Dirty water, 3.75 l/s with sand and leaves, has to rise from a pond robot's intake throat to the door of its debris canister, and this part forms the channel on the door's front. Heights count from the door's lower edge, depths forward from its front face. The door is 241 mm wide, with three windows between 67 and 103 mm up. Screws of 3.5 x 13 mm come through its 3 mm plate at ±100 mm, 30 mm up, and at 0 and ±90 mm, 115 mm up. Below, the throat is 250 mm wide and ends at a front wall 21.5 mm ahead; its rear sill slopes from 0.5 mm ahead at door-edge height to 7 mm ahead and 7 mm lower. Foam blocks stand 22 mm ahead. The part is lifted out upward with the canister. Yearly need: 20,000.

The door already makes the channel's back, so this is a tray with its open side against it. It is 20.8 mm deep outside, which passes the foam blocks, and 17.8 mm inside. With 235 mm of width that makes 42 cm², and 3.75 l/s rise at 0.9 m/s, fast enough to carry sand up to the windows.

The bottom is open, and its edge follows the sloping sill with less than a millimetre of gap. A seal there would drag each time the canister is lifted. The throat is wider than the door, so two small wings at the foot reach out to 124.6 mm and shut the corners.

Five bosses rise from the tray's floor to the door and take its screws.

Injection-moulded polypropylene suits a wet part that is knocked out and rinsed. Walls are 3 mm, and everything draws toward the open side, so two mould halves do without slides.

The part in build123d (millimetres):

```python
"""Canister closure. The door's lower edge lies at z = 67 and its front face at y = -87.5; forward is -y."""

from math import atan2, copysign, tan
from build123d import *

DRAFT = 0.01  # per mm of depth, 0.6 degrees
FAR = 320  # beyond every piece
SCREW = (3.5, 13, 2.7, 4)
BOSS_D = 7.6
THROAT_TOP = 67
CAGE_FRONT = -84.5
CAGE_X = 120.5
CAGE_WALL = 3
CLOSURE_Y, CLOSURE_TOP, CLOSURE_WING, DUCT_WALL_Y = -108.3, 192, (124.6, 62.5), CAGE_FRONT - CAGE_WALL
CLOSURE_SCREWS = [(-100, 97), (100, 97)]
FLAP_SCREWS = [(-90, 182), (0, 182), (90, 182)]


def facing(point, way=(0, 0, 1)):
    return Plane(tuple(point), z_dir=way)


def box_corners(u0, u1, v0, v1, radius=0):
    return [(u0, v0, radius), (u1, v0, radius), (u1, v1, radius), (u0, v1, radius)]


def outline(corners, inset=0.0):
    """A closed line through corners (u, v, radius), with its sides moved in by inset (one number, or one a side)."""
    count, points = len(corners), [Vector(c[0], c[1]) for c in corners]
    insets = inset if isinstance(inset, list) else [inset] * count
    hand = copysign(1, sum(points[k - 1].cross(points[k]).Z for k in range(count)))
    along = [(points[(k + 1) % count] - points[k]).normalized() for k in range(count)]
    inward = [Vector(-d.Y, d.X) * hand for d in along]
    moved, turns, reach = [], [], []
    for k, corner in enumerate(corners):
        slide = (insets[k] - insets[k - 1] * inward[k - 1].dot(inward[k])) / along[k - 1].dot(inward[k])
        moved.append(points[k] + inward[k - 1] * insets[k - 1] + along[k - 1] * slide)
        turns.append(atan2(along[k - 1].cross(along[k]).Z, along[k - 1].dot(along[k])) * hand)
        radius = corner[2] if len(corner) > 2 else 0
        reach.append(radius and max(radius - copysign(1, turns[k]) * (insets[k - 1] + insets[k]) / 2, 0.4) * tan(abs(turns[k]) / 2))
    room = [0.96 * (moved[(k + 1) % count] - moved[k]).length / max(reach[k] + reach[(k + 1) % count], 1e-6) for k in range(count)]
    reach = [r * min(1, room[k - 1], room[k]) for k, r in enumerate(reach)]
    edges = []
    for k in range(count):
        start, end, after = moved[k] - along[k - 1] * reach[k], moved[k] + along[k] * reach[k], (k + 1) % count
        if reach[k]:
            edges.append(Edge.make_three_point_arc(start, moved[k] + (along[k] - along[k - 1]).normalized() * reach[k] * tan(abs(turns[k]) / 4), end))
        edges.append(Edge.make_line(end, moved[after] - along[k] * reach[after]))
    return Wire(edges)


def prism(plane, corners, start, end, inset=0.0):
    return Solid.extrude(Face(plane.offset(start) * outline(corners, inset)), plane.z_dir * (end - start))


def tapered(plane, corners, *levels):
    """An outline drawn through levels of (height, inset)."""
    return Solid.make_loft([plane.offset(height) * outline(corners, inset) for height, inset in levels], ruled=True)


def through(corners, half=FAR, inset=0.0):
    """A side outline, drawn across the robot."""
    return prism(Plane.YZ, corners, -half, half, inset)


def turned(plane, *profile):
    """A profile of (radius, height, corner radius) revolved about the plane's normal."""
    return plane * Solid.revolve(Face(Plane.XZ * outline(profile)), 360, Axis.Z)


def boss(plane, start, end, screw=SCREW, diameter=BOSS_D):
    """A screw boss, rooted 1 mm into the wall, with its pilot hole."""
    root, pilot = start - copysign(1, end - start), screw[2] / 2
    return turned(plane, (0, root), (diameter / 2 + DRAFT * abs(end - root), root), (diameter / 2, end), (pilot, end), (pilot - DRAFT * abs(end - start), start), (0, start))


def closure_body(wall):
    return tapered(Plane.XZ, box_corners(-CAGE_X, CAGE_X, THROAT_TOP - 20, CLOSURE_TOP, 4), (-DUCT_WALL_Y - bool(wall), wall), (-CLOSURE_Y - wall, wall + 0.3))


def closure_mouth(past=0.0):
    """The duct is open below, and its edge follows the throat's sloping sill, just clear of it."""
    return through([(CLOSURE_Y - 1, 40), (CLOSURE_Y - 1, 59.6), (-95.6, 60), (-88.6, THROAT_TOP), (-80, THROAT_TOP + 0.2), (-80, 40)], inset=-past)


with BuildPart() as closure:
    add(closure_body(0))
    # Two wings shut the throat beside the duct
    add(tapered(Plane.XZ, box_corners(-CLOSURE_WING[0], CLOSURE_WING[0], 50, CLOSURE_WING[1]), (-DUCT_WALL_Y, -0.1), (-CLOSURE_Y, 0.15)))
    add(closure_body(CAGE_WALL), mode=Mode.SUBTRACT)
    add(closure_mouth(), mode=Mode.SUBTRACT)
    add([boss(facing((x, 0, z), (0, 1, 0)), CLOSURE_Y + CAGE_WALL, DUCT_WALL_Y) for x, z in CLOSURE_SCREWS + FLAP_SCREWS])

result = closure.part
```
